Between uses the outlet of our reagent dispenser has to be shut, so that it neither drips nor dries out. Design the cap. It stays attached by a strap.

Heights are above the tip of the nozzle, which points down.

- Nozzle, in soft FEP: tip 5 mm across with a 3.2 mm bore; thread 7.5 x 1.5 mm from 8 to 11.5 mm; above it a plain body, 8.8 mm across at 12 mm and 9 mm at its top, 17 mm up.
- Spout cover: its lower edge is at 20.5 mm.
- Strap: a ring 1 mm thick, 13.7 mm inside and 20 mm outside. It must stay on the cap but not turn with it.

Users turn it with two fingers, at about 80 N mm. Someone may press the pump with the cap on, which puts 0.5 bar on the tip. Drops of acid and solvent stay inside it, and it is steamed at 121 °C. We make 8,000 dispensers a year, with one cap each.

The cap seals at the nozzle's very tip, so no liquid stands in the thread. Its flat inner floor, 2 mm thick, presses on the soft FEP end. The pressure to hold is small: 19.6 mm² × 0.05 N/mm² = 1 N over the tip.

It is moulded in PP, which stands steam and drops of the liquids. The thread comes off an unscrewing core. It engages over 3.5 mm, so the cap is free after 3.5/1.5 = 2.3 turns.

The cap is 20.3 mm long. Above the thread it continues as a sleeve, 0.2 mm clear of the nozzle's body, and ends 2.2 mm short of the spout cover. That length gives the fingers a hold, with ten ribs up to 1.7 mm wide, and makes room for the strap.

The strap's ring lies in a groove 13.4 mm across and 1.4 mm high, loose enough for the cap to turn inside it. It is pushed on over a sloped 14.4 mm bead, which then holds it, and a 16 mm flange stops it on the other side.

The model, in CadQuery:

```python
"""Closure cap, closed end down. Its origin lies under the closed end, 2 mm below the nozzle's tip.

The constants ending in _Z and _TOP are heights above the bench, where the tip is at 203.
"""

import math

import cadquery as cq

PLAY = 0.4  # on the diameter, between mouldings
NOZZLE_D = 9
NOZZLE_Z = 203
TIP_D = 5
TIP_THREAD_D = 7.5
TIP_THREAD_Z = 211
TIP_THREAD_TOP = 214.5
CAP_Z, CAP_TOP, CAP_FLANGE_D, CAP_FLANGE_H, CAP_MOUTH_D = 201, 221.3, 16, 2.5, 10.5
CAP_GROOVE_D, CAP_GROOVE_H, CAP_BEAD_D, CAP_BEAD_H = 13.4, 1.4, 14.4, 2.4
CAP_BODY, CAP_CREST = [(3.1, 0), (4.6, 6), (5.6, 14)], [(3.4, 0), (5.1, 6), (6.2, 14.6)]
CAP_RIBS, CAP_RIB_W = 10, 1.7


def section(*points):
    """A half section to revolve about z, from corners (radius, height)."""
    return cq.Workplane("XZ").polyline(points).close()


floor, start, end, h = (z - CAP_Z for z in (NOZZLE_Z, TIP_THREAD_Z, TIP_THREAD_TOP, CAP_TOP))
groove, bore = h - CAP_FLANGE_H - CAP_GROOVE_H, (NOZZLE_D + PLAY) / 2

# Ribs, narrowing by 1.5 degrees a side towards the closed end
rib_h = CAP_CREST[-1][1]
rib_top = CAP_RIB_W / 2
rib_foot = rib_top - rib_h * math.tan(math.radians(1.5))
rib_in, rib_out = CAP_BODY[0][0] - 0.3, CAP_BEAD_D / 2 - 0.5
rib = (
    cq.Workplane("YZ")
    .workplane(offset=rib_in)
    .polyline([(-rib_foot, 0), (rib_foot, 0), (rib_top, rib_h), (-rib_top, rib_h)])
    .close()
    .extrude(rib_out - rib_in)
)
blades = rib
for i in range(1, CAP_RIBS):
    blades = blades.union(rib.rotate((0, 0, 0), (0, 0, 1), i * 360 / CAP_RIBS))
ribs = (
    cq.Workplane("XZ")
    .moveTo(*CAP_CREST[0])
    .threePointArc(*CAP_CREST[1:])
    .lineTo(0, rib_h)
    .lineTo(0, 0)
    .close()
    .revolve(360, (0, 0, 0), (0, 1, 0))
    .intersect(blades)
)

cap = (
    cq.Workplane("XZ")
    .moveTo(*CAP_BODY[0])
    .threePointArc(*CAP_BODY[1:])
    .lineTo(CAP_BEAD_D / 2 - 0.8, groove - CAP_BEAD_H)
    .lineTo(CAP_BEAD_D / 2 - 0.1, groove - 0.8)
    .lineTo(CAP_BEAD_D / 2, groove)
    .lineTo(CAP_GROOVE_D / 2, groove)
    .lineTo(CAP_GROOVE_D / 2, h - CAP_FLANGE_H)
    .lineTo(CAP_FLANGE_D / 2 - 0.1, h - CAP_FLANGE_H)
    .lineTo(CAP_FLANGE_D / 2, h - 0.5)
    .lineTo(CAP_FLANGE_D / 2 - 0.5, h)
    .lineTo(0, h)
    .lineTo(0, 0)
    .close()
    .revolve(360, (0, 0, 0), (0, 1, 0))
    .union(ribs)
)

# The floor shuts the nozzle's tip
cavity = section(
    (0, floor), (TIP_D / 2 + 0.05, floor), (TIP_THREAD_D / 2 - 0.6, start - 1),
    (TIP_THREAD_D / 2, start - 0.5), (TIP_THREAD_D / 2, end),
    (bore - 0.1, end + 0.2), (bore, h - 1), (CAP_MOUTH_D / 2, h), (0, h),
).revolve(360, (0, 0, 0), (0, 1, 0))

result = cap.cut(cavity)
```
